We need one pin that serves in two places on the rocking shaft of a small gauge, 16,000 a year in all.

The shaft is 3.5 mm across and tapped right through, M1.6 x 0.35. Distances are from the shaft's axis to the centre of the pin's contact end.
- **Place 1, 5.0 mm:** the side of the end rides on a flat pad as the shaft tilts from -12° to +6°. Between the pad and a fixed plate there is 3.0 mm at the tightest.
- **Place 2, 6.5 mm:** the side of the end pushes the edge of a gear sector 1.2 mm thick.

The contact end must be round enough for the lever to stay true as it tilts. Side load is up to 0.3 N, dry. Length is set at assembly by turning the pin, and in place 2 it can be reached only from its outer end, straight along the axis.

A ball keeps the same distance from its centre to the contact at every tilt, so the end is a 2.5 mm ball. It leaves 0.5 mm in the 3.0 mm gap. Flats 1.8 mm apart shorten it; at 12° of tilt the contact moves only 0.26 mm from the middle, well inside the round part.

The outer flat holds a 0.9 mm hexagon socket, 1 mm deep, because a key can come only from that end. One turn moves the ball 0.35 mm, about 5% of the longer lever.

Length from the ball's centre is 8.4 mm. At 6.5 mm reach the pin still passes through the whole shaft, with 0.15 mm over; at 5 mm it stands out 1.65 mm. A 1.1 mm neck separates ball and thread.

Ball, neck and thread are turned from 303 bar in one chucking, so they run true; the socket is then drilled and broached.

The model, in CadQuery:

```python
"""Feeler pin. The ball's centre is the origin; the M1.6 shank points to +Z, and a hexagon key sets it from the ball's end."""

from math import cos, radians, tan
import cadquery as cq

PIN_D = 1.6
PIN_L = 8.4
PIN_NECK = (1.1, 1.1)
BALL_D, BALL_W = 2.5, 1.8
KEY_AF, KEY_DEPTH, KEY_DRILL_L = 0.9, 1, 1.2  # one turn of the pin in place 2 changes its lever by about 5 per cent


def turned(*outline):
    """A solid of revolution about Z, from the (diameter, z) corners of its outside."""
    return (
        cq.Workplane("XZ")
        .moveTo(0, outline[0][1])
        .polyline([(d / 2, z) for d, z in outline], includeCurrent=True)
        .lineTo(0, outline[-1][1])
        .close()
        .revolve(360, (0, 0), (0, 1))
    )


def drilled(d, depth, angle=118):
    """The room of a blind drilled hole, up from z = 0."""
    return (
        cq.Workplane("XZ")
        .polyline([(0, 0), (d / 2, 0), (d / 2, depth), (0, depth + d / 2 / tan(radians(angle / 2)))])
        .close()
        .revolve(360, (0, 0), (0, 1))
    )


neck_d, neck_end = PIN_NECK[0], BALL_W / 2 + PIN_NECK[1]
key = (
    cq.Workplane("XY", origin=(0, 0, -BALL_W / 2))
    .polygon(6, KEY_AF / cos(radians(30)))
    .extrude(KEY_DEPTH)
)
pin = (
    cq.Workplane("XY")
    .sphere(BALL_D / 2)
    .intersect(cq.Workplane("XY").box(2 * BALL_D, 2 * BALL_D, BALL_W))
    .union(turned((neck_d, 0), (neck_d, neck_end), (PIN_D, neck_end), (PIN_D, PIN_L - 0.2), (PIN_D - 0.4, PIN_L)))
    .cut(drilled(KEY_AF, KEY_DRILL_L).translate((0, 0, -BALL_W / 2)))
    .cut(key)
)

result = pin
```
